- Links the two forks of a truck's universal joint by four journals at right angles in one plane. Datum: its centre.
- On each journal: 47 loose needles, 3 x 23.8 mm, from 46.5 to 70.3 mm out, in a 48.05 mm race. A 1.45 mm thrust washer lies on the cup's floor at 72 mm.
- A sheet shield, 41.91 mm bore, is pressed on; it rests at 38 mm and grips up to 42.3 mm. A seal lip runs at 43 mm.
- It is tilted into forks whose ears are 100 mm apart inside, before the cups.
- One M6 grease nipple, on the axis square to the journals, must feed all four bearings.
- Each journal takes up to 137 kN at 58.4 mm, and rocks 16 degrees each way.
- Once hardened, it can only be ground.
- 100,000 a year.

Needles running directly on the journals need a hard surface over a tough core. So it is forged flat in 16MnCr5, turned and drilled, then carburised and ground.

Race and needles fix the journals at 42 mm. They end at 70.5 mm, which leaves 0.05 mm at each washer. The root has a 3 mm radius up to the 50 mm shoulder. Where that radius ends, 137 kN × 17.4 mm on 7,250 mm³ bends the journal at 329 MPa, before the notch effect.

Grease runs from the nipple through two crossing 10 mm drillings. Each journal end widens to a 14 mm reservoir, 25 mm deep, and a slot 4 mm wide leads the grease out to the needles. The crossing lies about 4.6 drill diameters from each reservoir, so a deburring tool can reach it. The nipple's thread is cut in the 58 mm high hub and has to be kept soft.

The model, in FreeCAD:

```python
"""Cross."""

from math import radians, sin, tan
import FreeCAD as App
import Part
from FreeCAD import Vector

SPAN = 152
JOURNAL_D, JOURNAL_END, JOURNAL_EDGE = 42, 70.5, 0.5
SHOULDER_D, SHOULDER, ROOT_R = 50, 38, 3
SLOT_W = 4
SLOT_DEPTH = 0.5
HUB_D, HUB_H, GREASE_D, RESERVOIR_D, RESERVOIR = 56, 30, 10, 14, 25  # the grease ways let a deburring tool reach their crossing
NIPPLE_D = 6
NIPPLE_CORE = 5
NIPPLE_TAPPED = 7.5

ORIGIN, Y_AXIS, Z_AXIS = Vector(0, 0, 0), Vector(0, 1, 0), Vector(0, 0, 1)


def turned(*corners):
    """A body of revolution about Z, from its corners (radius, z), or (radius, z, fillet)."""
    points = [Vector(c[0], 0, c[1]) for c in corners]
    edges = []
    last = points[-1]
    for i, corner in enumerate(corners):
        point = points[i]
        if len(corner) == 3:
            radius = corner[2]
            back = (points[i - 1] - point).normalize()
            ahead = (points[i + 1] - point).normalize()
            half_angle = back.getAngle(ahead) / 2
            start = point + back * (radius / tan(half_angle))
            end = point + ahead * (radius / tan(half_angle))
            middle = point + (back + ahead).normalize() * (radius / sin(half_angle) - radius)
            edges.append(Part.LineSegment(last, start).toShape())
            edges.append(Part.Arc(start, middle, end).toShape())
            last = end
        else:
            edges.append(Part.LineSegment(last, point).toShape())
            last = point
    return Part.Face(Part.Wire(edges)).revolve(ORIGIN, Z_AXIS, 360)


root, journal = SHOULDER_D / 2, JOURNAL_D / 2
half = [
    (root + 2, 20),
    (root, SHOULDER - 4),
    (root, SHOULDER),
    (journal, SHOULDER, ROOT_R),
    (journal, JOURNAL_END - JOURNAL_EDGE),
    (journal - JOURNAL_EDGE, JOURNAL_END),
    (0, JOURNAL_END),
]
arms = turned(*[(r, -z, *f) for r, z, *f in half[::-1]], *half).rotated(ORIGIN, Y_AXIS, 90)
hub = turned((0, -HUB_H + 2), (HUB_D / 2 - 5, -HUB_H + 2, 8), (HUB_D / 2 + 12, 0), (HUB_D / 2 - 6, HUB_H, 8), (0, HUB_H))

point = RESERVOIR_D / 2 / tan(radians(70))
reservoir = turned((0, JOURNAL_END - RESERVOIR - point), (RESERVOIR_D / 2, JOURNAL_END - RESERVOIR), (RESERVOIR_D / 2, SPAN), (0, SPAN))
# a slot across the end leads the grease out to the needles
slot = Part.makeBox(SLOT_W, SHOULDER_D, 2 * SLOT_DEPTH, Vector(-SLOT_W / 2, -SHOULDER_D / 2, JOURNAL_END - SLOT_DEPTH))

cross = hub.fuse(arms).fuse(arms.rotated(ORIGIN, Z_AXIS, 90)).removeSplitter()
for angle in (0, 180, 90, 270):
    for tool in (reservoir, slot):
        cross = cross.cut(tool.rotated(ORIGIN, Y_AXIS, 90).rotated(ORIGIN, Z_AXIS, angle))

grease_way = Part.makeCylinder(GREASE_D / 2, SPAN, Vector(0, -SPAN / 2, 0), Y_AXIS)
for angle in (90, 0):  # grease ways
    cross = cross.cut(grease_way.rotated(ORIGIN, Z_AXIS, angle))

cross = cross.cut(Part.makeCylinder(NIPPLE_CORE / 2, HUB_H))
cross = cross.cut(Part.makeCylinder(NIPPLE_D / 2, NIPPLE_TAPPED, Vector(0, 0, HUB_H - NIPPLE_TAPPED)))

result = cross
Part.show(result)
```
